A ceiling-hung picking robot needs 600 covers a year, each closing one lobe of its body over a motor that ends about 455 mm from the robot's centre line and warms the lobe by some 20 K. Measured outward and sideways from that centre line, and up from the shoulder axes, the cover rests on a ledge at height 206 with M4 threads 182 mm out and -60, 70 and 200 mm sideways, and its lower side lies against the underside of a belly sheet at height -80, with M4 threads behind that sheet 184 mm out and 215 mm to each side. It must leave free the 56 mm arm slots at 60 degrees to each side and a 96 mm wide hanging pad that lies at -45.5 degrees, 205 to 357 mm out and from height 190 to 215, stay within 600 mm of the centre, and come off while the robot hangs in its frame.

The cover carries only itself, and 600 a year would not repay an injection mould of this size, so it is vacuum formed from ABS with a nominal 3 mm wall. It is one shell, open toward the robot, and slides off outward without touching the frame.

The shape has to leave its forming tool the same way. It narrows from about 481 mm at the rim to 257 mm at the nose along hollow flanks of 1000 mm radius, and top and bottom lean in by 1.1 degrees. The long edges are rounded to 10 mm. The nose ends 522 mm out, clear of the motor.

At the rim the flanks stop beside the arm slots. The top is notched to leave 1 mm beside the hanging pad. The five screw holes are 5 mm for M4, because ABS grows: 430 mm between the two lower holes, the widest pair, x 0.00009 x 20 K is 0.8 mm, and two such holes allow 1 mm. Small flats level the sloping skin under the screw heads.

CAD program (CadQuery, mm):

```python
"""Hood."""

import math
import cadquery as cq

LOBE_TURN = 60  # from an arm to the lobe that holds its drive
WALL = 3
TOP, BOTTOM = 209, -83
FLANK_U, FLANK_R = 294, 1000  # the hollow flanks: distance from the centre line, radius
NOSE_X, NOSE_TOP, NOSE_BOTTOM, NOSE_R = 522, 100, -2, 14
BROW_X, BROW_R = 384, 100
CHIN_X, CHIN_R = 399, 50
EDGE_R = 10
HOOD_RIM, HOOD_SPOT_D, COVER_HOLE = 172.1, 9, 5  # M4, with room for the ABS to grow
HOOD_DRAFT = 1.1  # top and bottom lean in to leave the forming tool
HOOD_SCREW_X, HOOD_SCREW_YS = 182, (-60, 70, 200)
CHIN_SCREW = (278, 52)
TONGUE_X = 190
PAD_TURN = 14.5
PAD_IN = 205
PAD_OUT = 357
PAD_W = 96
PAD_Z = 190
PAD_T = 20


def polar(radius, angle):
    return radius * math.cos(math.radians(angle)), radius * math.sin(math.radians(angle))


def tan(angle):
    return math.tan(math.radians(angle))


def turned_by(angle, x, y):
    c, s = polar(1, angle)
    return x * c - y * s, x * s + y * c


PAD_L = PAD_OUT - PAD_IN


def hood_body(inset=0, start=HOOD_RIM):
    """A lobe's skin, or what lies inset inside it."""
    def lean(x):
        return (x - TONGUE_X) * tan(HOOD_DRAFT)

    corners = [(100, BOTTOM + lean(100)), (CHIN_X, BOTTOM + lean(CHIN_X), CHIN_R), (NOSE_X, NOSE_BOTTOM, NOSE_R),
               (NOSE_X, NOSE_TOP, NOSE_R), (BROW_X, TOP - lean(BROW_X), BROW_R), (100, TOP - lean(100))]
    profile = cq.Workplane("XZ", origin=(0, 300, 0)).polyline([c[:2] for c in corners]).close()
    if inset:
        profile = profile.offset2D(-inset)
    lobe = profile.extrude(600)
    for x, z, radius in corners[1:-1]:
        lobe = lobe.edges("|Y").edges(cq.selectors.NearestToPointSelector((x, 0, z))).fillet(radius - inset)

    flanks = (
        cq.Workplane("XY", origin=(0, 0, -300))
        .pushPoints([polar(FLANK_U + FLANK_R, side * LOBE_TURN) for side in (-1, 1)])
        .circle(FLANK_R + inset)
        .extrude(600)
    )
    lobe = (
        lobe.cut(flanks)
        .faces("%CYLINDER").faces("<Y or >Y")
        .edges().filter(lambda edge: edge.Center().x > 110)
        .fillet(EDGE_R - inset)
    )
    return lobe.cut(cq.Workplane("XY", origin=(start - 100, 0, 0)).box(200, 700, 700))


HOOD_TOP_HOLES = [(HOOD_SCREW_X, y) for y in HOOD_SCREW_YS]
HOOD_CHIN_HOLES = [turned_by(-side * LOBE_TURN, CHIN_SCREW[0], side * CHIN_SCREW[1]) for side in (-1, 1)]

# notch for the mounting pad
notch = (
    cq.Workplane("XY", origin=(0, 0, PAD_Z - 1))
    .center(PAD_IN + PAD_L / 2, -PAD_W / 4)
    .rect(2 * PAD_L, 1.5 * PAD_W + 2)
    .extrude(2 * PAD_T)
    .rotate((0, 0, 0), (0, 0, 1), PAD_TURN - LOBE_TURN)
)

hood = hood_body().cut(hood_body(WALL, HOOD_RIM - 20)).cut(notch)

for points, z, outward in ((HOOD_TOP_HOLES, TOP, 1), (HOOD_CHIN_HOLES, BOTTOM, -1)):
    plane = cq.Plane(origin=(0, 0, z))
    holes = cq.Workplane(plane).pushPoints(points).circle(COVER_HOLE / 2).extrude(1.5 * WALL, both=True)
    spots = cq.Workplane(plane).pushPoints(points).circle(HOOD_SPOT_D / 2).extrude(outward * WALL)
    hood = hood.cut(holes).cut(spots)

result = hood
```
